- Drives one rubber track of a small indoor robot at 308 rpm; 6,000 needed yearly.
- Datum: the track's middle plane. The steel output shaft, 1.2 mm with a straight knurl that measures 1.4 mm over its ridges, ends 1.8 mm outboard of it. The shaft's fixed bush ends 3.95 mm inboard and must not be touched.
- The track is 6.7 mm wide. Its guide teeth are 1.7 mm wide at a pitch of 3.38 mm, measured 0.3 mm outside the running surface. They reach 1.0 mm inside that surface; along the track they measure 1.3 mm at it and 0.8 mm at the tip.
- Track speed at least 0.1 m/s.
- Torque 4 mN m rated, 16 mN m at stall; 15 N upward at the datum.
- The nearest wheel, 8.8 mm in diameter, has its axis 10 mm ahead and 4.0 mm lower.

Eight teeth at 3.38 mm pitch give a pitch radius of 8 x 3.38 / (2 x pi) = 4.3 mm, so the running surface is 8.0 mm in diameter. At 308 rpm the track moves at 139 mm/s.

The track's teeth drop into eight pockets 1.1 mm deep. Stall puts 16 / 3.5 = 4.6 N on them, taken at the middle of the teeth's height, 3.5 mm from the axis. The pockets are open toward the hull and closed 0.2 mm beyond the teeth, so the ABS moulding leaves its core in a straight pull, without slides.

The 1.18 mm bore is blind and 5.15 mm deep. The sprocket is pressed on until the shaft meets the bore's floor, which leaves 0.6 mm to the bush. The shaft's knurl carries the torque.

The outer face is dished around a closed hub. The pin gate sits on that hub, inside the rim, where its mark can't touch the track.

The part in build123d (millimetres):

```python
"""Sprocket. Its pockets are open toward the hull, so that it leaves the mould straight.

z = 0 is the face toward the hull, 3.35 mm inboard of the track's middle plane; z points outboard.
WHEEL_X (that face) and SHAFT_X (the shaft's ends) are measured from the robot's middle.
"""

import math
from build123d import *

DRAFT = 0.6
LEAD_IN = 0.3
ROOT_R = 0.3  # inside corners of mouldings
GUIDE_H, GUIDE_ROOT, GUIDE_TIP = 1.0, 1.3, 0.8  # the track's guide teeth: height, then length along the track at root and tip
WHEEL_X = 13.0
WHEEL_W = 7.0
KNURL_GRIP = 0.02  # bore under the shaft's plain diameter; the knurl's ridges bite 0.22
SPROCKET_R, SPROCKET_TEETH, POCKET_L, POCKET_PLAY = 4.0, 8, 4.4, 0.2
SPROCKET_CAP = WHEEL_W - LEAD_IN  # the hub's closed end, inside the rim
SHAFT_D = 1.2
SHAFT_X = (0.25, 18.15)
SPROCKET_BORE_L = SHAFT_X[1] - WHEEL_X


def turned(points, mode=Mode.ADD, roots=()):
    """An outline of (r, z) points, revolved about z; its corners at the heights in roots are rounded."""
    with BuildSketch(Plane.XZ) as outline:
        Polygon(*points, align=None)
        if roots:
            fillet([v for v in outline.vertices() if any(math.isclose(v.Y, z) for z in roots)], ROOT_R)
    revolve(outline.sketch, Axis.Z, mode=mode)


def bore(d, length, start=0.0, lead=LEAD_IN):
    """A bore along z, with its lead-in at start."""
    turned([(0, start), (d / 2 + lead / 3, start), (d / 2, start + lead), (d / 2, start + length), (0, start + length)], Mode.SUBTRACT)


taper = POCKET_L * math.tan(math.radians(DRAFT))
root_r, dish = SPROCKET_R - GUIDE_H - POCKET_PLAY / 2, WHEEL_W - 1.5
with BuildPart() as sprocket:
    turned([(0, 0), (SPROCKET_R - LEAD_IN, 0), (SPROCKET_R - taper, LEAD_IN), (SPROCKET_R, POCKET_L), (SPROCKET_R, WHEEL_W - LEAD_IN),
            (SPROCKET_R - LEAD_IN, WHEEL_W), (root_r + 0.15, WHEEL_W), (root_r + 0.1, dish), (1.55, dish), (1.5, SPROCKET_CAP), (0, SPROCKET_CAP)], roots=(dish,))
    with BuildPart(mode=Mode.PRIVATE) as pocket:
        narrow, wide = (GUIDE_TIP + POCKET_PLAY) / 2 + taper, (GUIDE_ROOT + POCKET_PLAY) / 2 + taper + 0.1
        with BuildSketch() as section:
            Polygon((-narrow, root_r - taper), (narrow, root_r - taper), (wide, SPROCKET_R + 0.4), (-wide, SPROCKET_R + 0.4), align=None)
            fillet(section.vertices().group_by(Axis.Y)[0], ROOT_R)
        extrude(amount=POCKET_L, taper=DRAFT)
    with PolarLocations(0, SPROCKET_TEETH):
        add(pocket.part, mode=Mode.SUBTRACT)
    bore(SHAFT_D - KNURL_GRIP, SPROCKET_BORE_L)

result = sprocket.part
```
